A hard-cased battery, 47 x 139 x 37 mm and 0.5 kg, needs a seat inside a rover that bumps over rough ground and may be driven on its back. The seat stands on a tray with three 4.2 mm threaded M3 standoffs, 3.5 mm high, at (-30.5, ±52) and (30.5, 0) mm from the battery's middle, and the lid is 44.5 mm above the tray; two straps 20 mm wide and 1.2 mm thick go round battery and seat, and a 2 mm foam pad, squeezed to 1.4 mm, lies between them. Motors leave 157 mm of length, a circuit board begins 27.5 mm from the centreline on the +x side, from y = -18.5 mm downwards, and the battery must come out from above; 200 seats are needed a year.

Height is the tight limit. Battery, squeezed pad and upper strap take 39.6 of the 44.5 mm, so the base is 3.5 mm thick and 1.4 mm stays free under the lid.

At 200 a year a mould would hardly pay, and the open grooves under the base suit printing in PA12 powder, which needs no supports. The seat is 48 x 140 mm inside, 0.5 mm larger than the battery on each side, with 2.5 mm walls, 15.5 mm high overall. At 53 mm wide it clears the circuit board by 1 mm.

The straps lie in grooves 1.8 mm deep, so they aren't pinched when the seat is screwed down, and the side walls are cut away where they rise. Three ears fit over the standoffs with 4.6 mm sockets, which locate the seat before the M3 screws go in from above. Three windows lighten the base.

The model, in FreeCAD:

```python
"""Cradle."""

import math
import FreeCAD as App
import Part
from FreeCAD import Vector

M3_CLEAR = 3.4
TRAY_T = 1.5  # the standoffs start at the tray's underside, so 3.5 mm of their 5 mm stands above it
PACK_W = 47
PACK_L = 139
CRADLE_BASE, CRADLE_H, CRADLE_WALL, CRADLE_PLAY = 3.5, 15.5, 2.5, 0.5
EAR_X, EAR_Y, EAR_D, EAR_SOCKET = 30.5, 52, 9, 4.6  # each ear fits over a standoff
CRADLE_HOLES = [(-EAR_X, -EAR_Y), (-EAR_X, EAR_Y), (EAR_X, 0)]
STRAP_Y = 29
STRAP_W = 20
STRAP_WAY = 1.8
BOARD_T = 1.6
STANDOFF_H = 5


def box(w, l, h, x=0, y=0, z=0):
    """A box centred on x, y that stands on z."""
    return Part.makeBox(w, l, h, Vector(x - w / 2, y - l / 2, z))


def rounded_box(w, l, h, r, x=0, y=0):
    """A box with rounded upright edges."""
    b = box(w, l, h, x, y)
    return b.makeFillet(r, [e for e in b.Edges if e.BoundBox.ZLength > h / 2])


def ear(x, y, h):
    """An ear with its round end about x, y, that reaches inwards into the base."""
    r = EAR_D / 2
    side = math.copysign(1, x)
    inner = x - side * EAR_D
    start, end = Vector(x, y - r, 0), Vector(x, y + r, 0)
    arc = Part.Arc(start, Vector(x + side * r, y, 0), end).toShape()
    lines = Part.makePolygon([end, Vector(inner, y + r, 0), Vector(inner, y - r, 0), start])
    return Part.Face(Part.Wire([arc] + lines.Edges)).extrude(Vector(0, 0, h))


width, length = PACK_W + 2 * CRADLE_PLAY, PACK_L + 2 * CRADLE_PLAY
cradle = rounded_box(width + 2 * CRADLE_WALL, length + 2 * CRADLE_WALL, CRADLE_H, 3)
# ears, as thick over their standoffs as a board
for x, y in CRADLE_HOLES:
    cradle = cradle.fuse(ear(x, y, STANDOFF_H - TRAY_T + BOARD_T))
cradle = cradle.cut(box(width, length, CRADLE_H, z=CRADLE_BASE)).removeSplitter()

# the pocket's rim
rim = [
    e for e in cradle.Edges
    if abs(e.BoundBox.ZMin - CRADLE_H) < 0.01
    and abs(e.CenterOfMass.x) < width / 2 + 0.01
    and abs(e.CenterOfMass.y) < length / 2 + 0.01
]
cradle = cradle.makeChamfer(1, rim)

# each strap lies in an open groove under the base, and runs up both sides
for y in (-STRAP_Y, STRAP_Y):
    cradle = cradle.cut(box(PACK_W, STRAP_W + 1.5, STRAP_WAY, 0, y))
    for x in (-PACK_W / 2 - 5, PACK_W / 2 + 5):
        cradle = cradle.cut(box(10, STRAP_W + 1.5, CRADLE_H, x, y))

# windows
cradle = cradle.cut(rounded_box(32, 26, CRADLE_BASE, 4))
for y in (-54, 54):
    cradle = cradle.cut(rounded_box(22, 18, CRADLE_BASE, 4, 0, y))

for x, y in CRADLE_HOLES:
    p = Vector(x, y, 0)
    cradle = cradle.cut(Part.makeCylinder(EAR_SOCKET / 2, STANDOFF_H - TRAY_T, p))
    cradle = cradle.cut(Part.makeCone(EAR_SOCKET / 2 + CRADLE_PLAY, EAR_SOCKET / 2, CRADLE_PLAY, p))
    cradle = cradle.cut(Part.makeCylinder(M3_CLEAR / 2, CRADLE_H, p))

result = cradle.removeSplitter()
Part.show(result)
```
